The load station of our diffusion furnace needs its front left corner post. It reaches from 6 mm above the floor to the frame's top at 2,283 mm. Frame members 40 mm wide meet its right and rear faces at three heights above the floor: 6 to 56, 406 to 456 and 2,243 to 2,283 mm.

The control column hangs on the post's right face. Four M5 screws come from the right, 20 mm behind the front face, at 900, 1,095, 1,385 and 1,580 mm above the floor. They can't be reached from inside the post. The column's emergency button sits 114 mm to the right of that face and is pressed with 40 N.

The station is lifted by four eye bolts in its top side members, the front two 60 mm behind the middle of the front posts. Each post then carries a quarter of an estimated 750 kg. The post stands in a clean room and is wiped down. We build 20 stations a year.

A straight post with members on two faces is a length of square box tube, sawn to 2,277 mm. At 20 a year nothing needs tooling. S235 welds easily to the rest of the frame and is enamelled with it, so its outside can be wiped. Left open, the top end would take in dust and cleaning liquid through a hole 34 mm square, so a 33 x 33 x 3 mm plate is welded all round into it and ground flush. The plate's upper edges are bevelled by 1.5 mm, so that enough weld is left after grinding.

The tube is 40 x 40 mm, so the 40 mm members meet it flush. Lifting loads it with 750 x 9.81 / 4 = 1,840 N. Across a screw hole about 413 mm² remain, which gives 4.5 N/mm². The eye bolt's offset bends the post's top with at most 1,840 N x 60 mm = 110 N m, which over a section modulus of 4,800 mm³ adds 23 N/mm². S235 yields at 235 N/mm².

The screws therefore set the wall. At 3 mm an M5 thread has 3.75 turns; a 2 mm wall would leave 2.5. Pressing the button twists the column's flange about the edge of the post's flat: 40 N x 114 mm / 15.5 mm / 4 = 74 N on each screw, which these turns hold.

The four threads go through the right wall only, on its centreline. Since they are cut in the post itself, no nuts have to be held inside the closed tube.

CAD program (CadQuery, mm):

```python
"""Column post: z = 0 is its lower end, 6 mm above the floor; x runs to the right, y to the rear."""

import cadquery as cq

BOX, BOX_WALL = 40, 3  # frame tube
CAP_T = 3  # plate 33 x 33, upper edges bevelled 1.5, welded all round into the top and ground flush
FOOT_H = 6
CEILING_Z = 2243  # underside of the heads
FRAME_TOP = CEILING_Z + BOX
KEYPAD_ZS = (900, 1095, 1385, 1580)

POST_L = FRAME_TOP - FOOT_H


def box_tube(size, wall=BOX_WALL):
    w, h, length = size
    bore = (
        cq.Workplane("XY")
        .box(w - 2 * wall, h - 2 * wall, length - CAP_T, centered=False)  # ends under the plate, which is drawn with its weld
        .edges("|Z")
        .fillet(0.5 * wall)
        .translate((wall, wall, 0))
    )
    return (
        cq.Workplane("XY")
        .box(w, h, length, centered=False)
        .edges("|Z")
        .fillet(1.5 * wall)
        .cut(bore)
    )


holes = (
    cq.Workplane("YZ", origin=(BOX - BOX_WALL, 0, 0))
    .pushPoints([(BOX / 2, z - FOOT_H) for z in KEYPAD_ZS])
    .circle(5 / 2)
    .extrude(BOX_WALL)
)

post = box_tube((BOX, BOX, POST_L)).cut(holes)

result = post
```
